The rotor core of a ten-pole motor is a 50 mm stack of sheets, and this is the sheet. It carries the flux between magnets and passes their torque to the shaft.

All sizes are from the shaft's axis. The shaft's seat is knurled and 16.08 mm in diameter. Ten flat-backed magnets, 6.6 mm wide and 2.8 thick, are bonded round the core at equal angles; their crowns must lie at radius 14.3. Each pole carries 0.28 mWb. The core should place the magnets sideways while the bond cures.

Peak torque is 3.82 N m, about 30 N on each magnet, at up to 5,000 rpm and 120 °C. The stack must hold together by itself on its way to the press. We build 200,000 rotors a year; work out the sheets from your thickness.

With 0.5 mm electrical steel, M400-50A, a core takes 100 sheets: 20 million a year, clearly work for a progressive die.

The outline has ten flats at 11.5 mm, which put the 2.8 mm magnets' crowns at 14.3. Between the flats stand ribs up to radius 12.6. They leave pockets 6.66 mm wide, so each magnet has 0.03 mm of room a side for adhesive and can't drift while it cures.

From the 16 mm bore to a flat there is 3.5 mm of steel. Half a pole's flux passes there: 0.14 mWb / (3.5 × 50 mm²) = 0.8 T, far from saturation. The bore grips the 16.08 mm seat by 0.08.

Five radial dimples, 1.6 × 0.8 mm and 0.25 high, lock each sheet into the next, and the core leaves the die as a stack. They lie at radius 10.6 behind every second rib, where the steel is deepest. If all hundred sheets had them, though, the die would hook each core to the one before it, and no separate 50 mm stack would come out. So in one sheet of each hundred, the end one whose ridges would reach into the neighbouring core, the die pierces five slots of the pits' size, 1.6 × 0.79 mm, right through instead. Its neighbour's ridges grip in the slots as they do in pits. The punches for the slots work only at every hundredth stroke. The program builds this sheet as `end_sheet`, and the other 99 as `result`.

The model, in build123d:

```python
"""Rotor lamination."""

import math
from functools import cache
from build123d import *

SHEET = 0.5
DIMPLE_L = 1.6
DIMPLE_W = 0.8
DIMPLE_H = 0.25
DIMPLE_GRIP = 0.01
POLES, CORE_BORE, CORE_FLAT, CORE_RIB_D, CORE_DIMPLE_R = 10, 16, 11.5, 25.2, 10.6
MAGNET_W = 6.6
BOND = 0.03


@cache
def rotor_section():
    """Ten flats for the magnets, with a locating rib between each two."""
    with BuildSketch() as section:
        Circle(CORE_RIB_D / 2)
        with PolarLocations(CORE_FLAT, POLES):
            Rectangle(MAGNET_W, MAGNET_W + 2 * BOND, align=(Align.MIN, Align.CENTER), mode=Mode.SUBTRACT)
        Circle(CORE_BORE / 2, mode=Mode.SUBTRACT)
    return section.sketch


CORE_DIMPLES = [tuple(place.position)[:2] for place in PolarLocations(CORE_DIMPLE_R, POLES // 2, 180 / POLES)]


def dimple(width):
    with BuildPart() as ridge:
        with BuildSketch(Plane.XZ):
            Trapezoid(DIMPLE_L, DIMPLE_H, 45, align=(Align.CENTER, Align.MIN))
        extrude(amount=width / 2, both=True)
    return ridge.part


section = rotor_section()
dimples = CORE_DIMPLES

ridge, pit = dimple(DIMPLE_W), dimple(DIMPLE_W - DIMPLE_GRIP)
places = [Location((x, y), math.degrees(math.atan2(y, x))) for x, y in dimples]
with BuildPart() as lamination:
    extrude(section, amount=SHEET)
    with Locations(*places):
        add(Pos(0, 0, SHEET) * ridge)
        add(pit, mode=Mode.SUBTRACT)

# one sheet in each hundred, at the end the ridges point to: slots right through part its core from the next
with BuildPart() as end_sheet:
    extrude(section, amount=SHEET)
    with Locations(*places):
        Box(DIMPLE_L, DIMPLE_W - DIMPLE_GRIP, 3 * SHEET, mode=Mode.SUBTRACT)

result = lamination.part
```
